Two gong hammers of a clock swing side by side on one fixed steel stud, 3.9 mm in diameter and 16 mm long between a bracket and the stud's head. Design the boss on which one hammer turns; both use the same piece, 40,000 a year. It holds two 1.5 mm steel wires, square to the stud and in one plane. The hammer's wire leaves at 23° above the horizontal and carries a 5 g head 129 mm from the stud. The other hammer's head passes beside it, with 0.4 mm between the two. The tail, by which the hammer is raised, leaves straight up. A rest stud keeps everything beyond 9.7 mm from the axis occupied. The hammer must fall freely and strike true, without oil if need be.

Two hubs share 16 mm, so each is 7.8 mm long, and 0.4 mm is left for both to turn freely. I use all that length because it steadies the head. With a 4 mm bore and 0.1 mm of play, the head can wander 0.1/7.8 x 129 = 1.7 mm sideways, and a shorter hub would make that worse. On straight wires even that is too much: the heads pass 0.4 mm apart, so they could touch, and the hammer might not fall freely. A closer bore is no cure: even with 0.02 mm of play the two heads together wander 2 x 0.02/7.8 x 129 = 0.7 mm, and a dry hub needs room to turn. Instead, I ask the designer of the hammer wires to bend each one sideways beyond the rest stud, so that its head stands 2 mm further from the other. The heads are then 0.4 + 2 x 2 = 4.4 mm apart and together wander 2 x 1.7 = 3.4 mm, which keeps them clear. I ask the gongs' designer to set them 4 mm further apart to match. The hub needs no change for this: the bend lies well outside its sockets, and both hammers still use the same piece.

The diameter follows from the wires. Each needs a socket deep enough to be staked in; I give it 3.5 mm, more than two wire diameters. With 1 mm of wall left above the bore, the radius is 2 + 1 + 3.5 = 6.5 mm, so the hub is 13 mm across and clears the rest stud.

Brass C360 runs well on steel when dry and closes round the wire under a punch. The hub is a plain cylinder, turned from rod and reamed. The two sockets, at 23° and 90°, are drilled in a jig that sets the angle between hammer and tail.

The part in CadQuery (millimetres):

```python
"""Hammer hub, centred on the origin. The stud runs along Z, and up in the clock is +Y."""

from math import acos, degrees
import cadquery as cq

LEVER_D = 4
WIRE = 1.5
HAMMER_AT = (-34.7, 17.6)
REST_AT = (-20, 17.6)
HUB_D = 13
HUB_L = 7.8
HUB_SOCKET = 3.5
REST_D = 10
HUMP = (REST_D + WIRE) / 2
HUMP_ANGLE = 90 - degrees(acos(HUMP / (REST_AT[0] - HAMMER_AT[0])))
EDGE = 0.15


def cross_hole(level, angle, d, start=-5):
    """A hole across a round piece, from the radius start outward."""
    return (
        cq.Workplane("YZ", origin=(start, 0, level))
        .circle(d / 2)
        .extrude(10)
        .rotate((0, 0, 0), (0, 0, 1), angle)
    )


result = (
    cq.Workplane("XY")
    .cylinder(HUB_L, HUB_D / 2)
    .faces("|Z")
    .edges()
    .chamfer(EDGE)
    .faces(">Z")
    .workplane()
    .hole(LEVER_D)
)

for angle in (HUMP_ANGLE, 90):
    result = result.cut(cross_hole(0, angle, WIRE, HUB_D / 2 - HUB_SOCKET))
```
